Design the visible front of a shallow drawer that also carries the cabinet's lock. It fills a 66 mm high space between worktop and next drawer with even 3 mm gaps, across a body 500 mm wide, and is 18 mm deep in all. From its centre, a handle with M4 threads sits at 128 mm to each side, and the lock cylinder, 19 mm across with flats 16 mm apart, 207 mm to the right. Behind it, the drawer's own front wall measures 496.4 x 56.4 mm and must fit inside with 1 mm of adjustment each way. That wall supports the front on a 12 mm sleeve round each handle screw and on four tabs. A locked drawer may be pulled with 200 N at the handle. Wet wiping is constant. The yearly number is 600.

The handle pull goes through the screws into the drawer's own front wall, so this front is only clamped between handle and sleeves and needs little strength of its own. I take 0.8 mm steel, laser cut, folded on four sides and powder coated by itself.

The pan is 500 x 60 mm and 18 mm deep. Inside its returns it measures 498.4 x 58.4 mm, which leaves the drawer wall 1 mm on every side. Its four tabs have less: they stand flush with the wall's upper and lower edges, 28.2 mm from the centre, and the pan's floor is flat only to 28.4 mm, where the 0.8 mm inside radius of the fold begins. With square tips, the front can be set only 0.2 mm up or down, not 1 mm, before two tabs ride up the fold. No fold in this sheet is sharp enough to cure that, so I ask the drawer wall's designer for a 0.8 mm chamfer on the outer edge of the tabs' tips. They then bear on the floor only up to 27.4 mm from the centre, which gives the full 1 mm and leaves 0.4 mm of their 1.2 mm thickness to bear. The end returns cover the long ones at the corners, which hides the long ones' cut edges from the sides, and a small relief at each corner frees the folds.

Handle holes are 4.5 mm. The lock hole follows the cylinder with 0.2 mm of play all round, so its two flats stop the cylinder from turning with the key.

The model, in CadQuery:

```python
"""Top front."""

import cadquery as cq

WIDTH = 500
THIN = 0.8
SEAM = 0.2
M4_CLEAR = 4.5
FRONTS = (60, 107, 107, 117, 117, 170)
FRONT_T = 18
HANDLE_PITCH = 256
HANDLE_HOLES = [(-HANDLE_PITCH / 2, 0), (HANDLE_PITCH / 2, 0)]
LOCK_Y = -207
LOCK_D = 19
LOCK_FLATS = 16


def channel(t, length, width, legs):
    """Sheet folded to a U with an inside radius of t; it runs along Z, with its floor on x = 0 and its legs towards +X."""
    outside = (
        cq.Workplane("XY")
        .box(legs, width, length, centered=(False, True, True))
        .edges("<X and |Z")
        .fillet(2 * t)
    )
    inside = (
        cq.Workplane("XY", origin=(t, 0, 0))
        .box(legs, width - 2 * t, length, centered=(False, True, True))
        .edges("<X and |Z")
        .fillet(t)
    )
    return outside.cut(inside)


def pan(t, length, width, depth):
    """A floor on x = 0 with four walls; the end walls cover the long ones at the corners."""
    ends = channel(t, width - 4 * t, length, depth)
    sides = channel(t, length - 4 * t, width, depth).rotate((0, 0, 0), (1, 0, 0), 90)
    # a bend relief stays open at each corner
    walls = cq.Workplane("YZ", origin=(2 * t, 0, 0))
    end_walls = walls.rarray(length - t, 1, 2, 1).rect(t, width).extrude(depth - 2 * t)
    side_walls = (
        walls.rarray(1, width - t, 1, 2)
        .rect(length - 2 * (t + SEAM), t)
        .extrude(depth - 2 * t)
    )
    return ends.union(sides).union(end_walls).union(side_walls)


def lock_hole(play):
    hole = cq.Workplane("YZ", origin=(0, LOCK_Y, 0))
    flats = hole.rect(LOCK_FLATS + 2 * play, FRONTS[0]).extrude(THIN)
    return hole.circle(LOCK_D / 2 + play).extrude(THIN).intersect(flats)


handle_holes = cq.Workplane("YZ").pushPoints(HANDLE_HOLES).circle(M4_CLEAR / 2).extrude(THIN)

result = pan(THIN, WIDTH, FRONTS[0], FRONT_T).cut(handle_holes).cut(lock_hole(SEAM))
```
